Between its two rollers, a small conveyor's belt slides over a flat support, which also ties the side rails together. The rollers are 40 mm in diameter, with axes at y = 0 and y = 445 mm; the far one can be adjusted by 4 mm either way. The belt is 150 mm wide and 2 mm thick. The rails' inner faces are 154 mm apart and reach from 24 mm below the axes to 36 mm above. A robot sets parts of up to 30 g on the belt, and by a wrong command could press on it with 380 N. Dry hall, 120 a year.

The support is a plain plate of 6061-T6, 154 mm wide, 384 long and 10 thick. Its top lies 20 mm above the axes, level with the rollers, so the belt runs straight across.

It reaches from y = 28 to 412. That leaves about 10 mm to the first roller and 11 mm to the other at its nearest setting; the belt bridges both gaps. The plate's top edges at these two ends are rounded to a radius of 2 mm; left sharp, they would scrape the belt's underside.

The thickness comes from the edges. Three M4 threads on each side hold the rails, and 10 mm leaves 3 mm of metal above and below them. With the rails screwed to its square edges, the plate sets their distance. It also bears the robot's mistake: 380 N in the middle, spread over 150 mm of length, bends it by about 0.03 mm.

The plate is laser-cut 1 mm too wide on each side; its long edges are then milled square, to 154 mm, and tapped, and a corner-rounding cutter takes the top edges at the ends. Left as cut, an edge that slants by only 0.1 mm over the 10 mm would tilt its rail by 0.6°, too much for the first roller's ball bearing, which sits in the rail. Aluminium doesn't rust under the belt, where nobody would see it.

The model, in build123d:

```python
"""Belt bed."""

import math
from functools import cache
from build123d import *

PITCH = {2.5: 0.45, 3: 0.5, 4: 0.7, 5: 0.8, 6: 1.0, 8: 1.25, 10: 1.5, 12: 1.75, 16: 2.0}
DRILL_POINT = 140
CUT = Mode.SUBTRACT
UNIT = {"x": Vector(1, 0, 0), "y": Vector(0, 1, 0), "z": Vector(0, 0, 1)}
CENTRE = ((0, 0),)


def oblong(x0, x1, y0, y1, r=0):
    with BuildSketch() as s, Locations(((x0 + x1) / 2, (y0 + y1) / 2)):
        if r:
            RectangleRounded(abs(x1 - x0), abs(y1 - y0), r)
        else:
            Rectangle(abs(x1 - x0), abs(y1 - y0))
    return s.sketch


def outline(points, r=0):
    """A polygon, with its corners rounded if r is given."""
    turn = sum(a[0] * b[1] - b[0] * a[1] for a, b in zip(points, [*points[1:], points[0]]))
    with BuildSketch() as s:
        Polygon(*(points if turn > 0 else points[::-1]), align=None)
        if r:
            fillet(s.vertices(), r)
    return s.sketch


def plane_at(level, along):
    """Sketch plane across an axis; its coordinates are the two other axes in the order x, y, z."""
    return {"x": Plane.YZ.offset(level), "y": Plane.XZ.offset(-level), "z": Plane.XY.offset(level)}[along]


def pad(sketch, start, end, along="z", mode=Mode.ADD, taper=0):
    faces = (plane_at(start, along) * sketch).faces()
    way = UNIT[along] * math.copysign(1, end - start)
    extrude([f if f.normal_at().dot(way) > 0 else -f for f in faces], abs(end - start), taper=taper, mode=mode)


def seat(level, at=(0, 0), along="z", way=1):
    """A place on a face, with its z axis along (way = 1) or against the axis."""
    return Location(Plane(plane_at(level, along).from_local_coords(at), z_dir=UNIT[along] * way))


def turned(profile, mode=Mode.ADD, places=(Location(),)):
    """A profile of (radius, height) points, revolved about the z axis of each place."""
    shape = Solid.revolve((Plane.XZ * outline(profile)).face(), 360, Axis.Z)
    add([shape.moved(place) for place in places], mode=mode)


def point_length(d):
    return d / 2 / math.tan(math.radians(DRILL_POINT / 2))


def tap_drill(m, pitch=None):
    return round((m - (pitch or PITCH[m])) * 20) / 20


def run_out(m):
    return 2 * PITCH[m]


def tapped(m, face, depth, at=CENTRE, along="z"):
    """A blind thread, drilled deeper than it is tapped."""
    r, deep = tap_drill(m) / 2, abs(depth) + run_out(m)
    turned([(0, 0), (m / 2, 0), (m / 2, abs(depth)), (r, abs(depth)), (r, deep), (0, deep + point_length(2 * r))], CUT, [seat(face, p, along, math.copysign(1, depth)) for p in at])


ROLLER_D = 40
RAIL_X = 77
BED_Y, BED_T, BED_SCREW_Y, BED_THREAD = (28, 412), 10, (120, 250, 380), 11.5
BED_EDGE_R = 2  # at the two ends, where the belt slides on and off
BED_SCREWS = [(y, (ROLLER_D - BED_T) / 2) for y in BED_SCREW_Y]


@cache
def make_belt_bed():
    with BuildPart() as p:
        pad(oblong(-RAIL_X, RAIL_X, *BED_Y), ROLLER_D / 2 - BED_T, ROLLER_D / 2)
        fillet(p.edges().filter_by(Axis.X).group_by(Axis.Z)[-1], BED_EDGE_R)
        for side in (-1, 1):
            tapped(4, side * RAIL_X, -side * BED_THREAD, BED_SCREWS, "x")
    return p.part


result = make_belt_bed()
```
